- One of two uprights that carry a sliding weight's lead screw and guide rods.
- Datum: the lead screw's axis, and the face toward the weight.
- The screw's end runs in a 686 bearing, 6 × 13 × 5 mm.
- Two guide rods, 6 mm in diameter, end here, 21 mm to each side of the axis at the same height.
- It stands on a 6 mm steel plate whose top is 25 mm under the axis. The plate has holes for M4 screws 20 mm to each side, and for 3 mm dowels 9 mm to each side.
- A limit switch sits on top, on two M2 screws, 9 and 15 mm to one side of the axis. A rubber bumper 8 mm wide is stuck on the face, 17.5 mm under the axis.
- Axial force of the screw: 150 N at most.
- Dry indoors of a hull; ten a year.

Rods and screw must run parallel, or the weight jams. So the bearing seat and both rod holes are milled in one set-up, in a 6061 block that is 56 mm wide, 37 mm high and 10 mm thick, then anodised.

The bearing is pressed into a seat 5 mm deep. Behind it the bore narrows to 11 mm, and this shoulder takes the screw's thrust. The rod holes are blind, 6 mm deep, so two facing blocks trap the rods without screws.

150 N at 25 mm height tips the block with 3.75 N m. The M4 screws stand in the middle of the 10 mm foot, 5 mm from its edge, so each is pulled with 375 N; threads 7.5 mm deep carry that easily. Two dowels, pressed 5 mm into the foot, set the block square, which screws in clearance holes can't do.

The top lies 12 mm over the axis and takes the switch.

The part in FreeCAD (millimetres):

```python
"""End block. z is 0 on the face toward the slug."""

import FreeCAD as App
import Part
from FreeCAD import Vector

CHASSIS_TOP = -20
TRIM_Z = 5
ROD_D = 6
ROD_Y = 21
ROD_SUNK = 6
BLOCK_THICK, BLOCK_WIDE, BLOCK_OVER, BLOCK_CORNER, BLOCK_SCREW_Y, BLOCK_PIN_Y = 10, 56, 12, 3, 20, 9
BLOCK_LIP_D = 11
BLOCK_THREAD = 7.5
SWITCH_THREAD = 5
BLOCK_UNDER = TRIM_Z - CHASSIS_TOP
SWITCH_SCREWS = (9, 15)
PIN_LONG = 10
PIN_TIGHT = 2.98
PITCH = {2: 0.4, 3: 0.5, 4: 0.7, 12: 1.5}
B686 = (6, 8.2, 13, 5)
SMALL_SEAT_D = B686[2] - 0.01
LEAD_IN = 0.4
SIDES = (-1, 1)
UP = Vector(0, 0, 1)
RIGHT = Vector(0, 1, 0)
LEFT = Vector(0, -1, 0)


def bore(part, d, deep, origin=Vector(0, 0, 0), way=UP):
    """A hole sunk from origin into a face that looks that way."""
    return part.cut(Part.makeCylinder(d / 2, deep, origin, way * -1))


def tap_drill(size):
    return round(size - PITCH[size], 2)


def tapped(part, size, deep, origin, way):
    """A blind thread, drilled three pitches deeper."""
    part = bore(part, size, deep, origin, way)
    return bore(part, tap_drill(size), deep + 3 * PITCH[size], origin, way)


def lead_in(part, d, origin=Vector(0, 0, 0)):
    return part.cut(Part.makeCone(d / 2 + LEAD_IN, d / 2 - 0.2, LEAD_IN + 0.2, origin, UP * -1))


PIN_DEEP = PIN_LONG / 2 + 0.5


def upright(wide, over, thick):
    """An upright on the chassis, drawn about the lead screw."""
    body = Part.makeBox(wide, BLOCK_UNDER + over, thick, Vector(-wide / 2, -BLOCK_UNDER, -thick))
    corners = [
        e for e in body.Edges
        if abs(e.CenterOfMass.y - over) < 1e-6 and abs(abs(e.CenterOfMass.x) - wide / 2) < 1e-6
    ]
    return body.makeFillet(BLOCK_CORNER, corners)


block = upright(BLOCK_WIDE, BLOCK_OVER, BLOCK_THICK)
block = bore(block, SMALL_SEAT_D, B686[3])
block = bore(block, BLOCK_LIP_D, BLOCK_THICK)
block = lead_in(block, SMALL_SEAT_D)
for side in SIDES:
    rod = Vector(side * ROD_Y, 0, 0)
    block = bore(block, ROD_D, ROD_SUNK, rod)
    block = bore(block, ROD_D - 0.2, ROD_SUNK + 0.5, rod)
    block = lead_in(block, ROD_D, rod)
for side in SIDES:
    block = tapped(block, 4, BLOCK_THREAD, Vector(side * BLOCK_SCREW_Y, -BLOCK_UNDER, -BLOCK_THICK / 2), LEFT)
for side in SIDES:
    block = bore(block, PIN_TIGHT, PIN_DEEP, Vector(side * BLOCK_PIN_Y, -BLOCK_UNDER, -BLOCK_THICK / 2), LEFT)
for x in SWITCH_SCREWS:
    block = tapped(block, 2, SWITCH_THREAD, Vector(x, BLOCK_OVER, -BLOCK_THICK / 2), RIGHT)

result = block
Part.show(result)
```
